Guide rails run along both sides of a bottle conveyor, and these brackets hold them up; two also carry an air nozzle with an M5 foot. Use one design throughout, 480 a year.

Datum is the beam's side face at the middle of its T-slot, which takes M6 slot nuts. The rail is a flat bar, 5 thick, with its underside 39 above the slot. An M5 screw comes down through a slot in the rail, 17 out from the beam's face. The rail's tabs are 18 wide, and neighbouring fittings leave you about 25.

For other bottles the rail must go at least 10 higher or 3 lower, with ordinary keys and no loose parts. Count on a hand pushing sideways at the rail with 100 N. The bottles run close by, and the line is wiped daily.

With 480 a year and a wiped line, a laser-cut and folded angle in 304 needs no tooling and no paint. It is 18 wide, like the rail's tabs, and 5 thick.

The upright lies flat on the beam and has a slot 26 long and 6.6 wide for one M6 screw. The slot's middle is 6 below the T-slot, because more travel is wanted upward: the rail can rise 15.7 and drop 3.7.

The top flange folds outward, away from the belt, and reaches 30, so the M5 hole at 17 clears the bend and keeps 13 to the end. That hole is threaded. Five millimetres gives six turns, enough for the rail screw or the nozzle's foot, and there is no nut to drop.

The weakest place is beside the slot, where 11.4 x 5 remains. With the rail at its highest, a 100 N push 57 above the screw gives 5,700 / 47.5 = 120 MPa, under the 205 or so where 304 yields.

The part in CadQuery (millimetres):

```python
"""Rail bracket."""

import cadquery as cq

CLEAR = {3: 3.4, 4: 4.5, 5: 5.5, 6: 6.6, 8: 9, 10: 11, 12: 13.5, 14: 15.5, 16: 17.5}  # clearance holes for metric screws, by thread size
BELT_Z = 873
BRACKET_W = 18
BRACKET_T = 5
RAIL_TOP = 917
RAIL_T = 5

BRACKET_HOLE = (0, -17, RAIL_TOP - RAIL_T - BELT_Z)

top = BRACKET_HOLE[2]
bracket = (
    cq.Workplane("YZ")
    .polyline([
        (0, -26),
        (0, top),
        (-30, top),
        (-30, top - BRACKET_T),
        (-BRACKET_T, top - BRACKET_T),
        (-BRACKET_T, -26),
    ])
    .close()
    .extrude(BRACKET_W / 2, both=True)
)
bracket = bracket.edges("|X and >Y and >Z").fillet(2 * BRACKET_T)
bracket = bracket.edges(cq.selectors.NearestToPointSelector((0, -BRACKET_T, top - BRACKET_T))).fillet(BRACKET_T)

slot = cq.Workplane("XZ", origin=(0, 0, -6)).slot2D(26, CLEAR[6], 90).extrude(BRACKET_T)
hole = cq.Workplane("XY", origin=BRACKET_HOLE).circle(5 / 2).extrude(-BRACKET_T)

result = bracket.cut(slot).cut(hole)
```
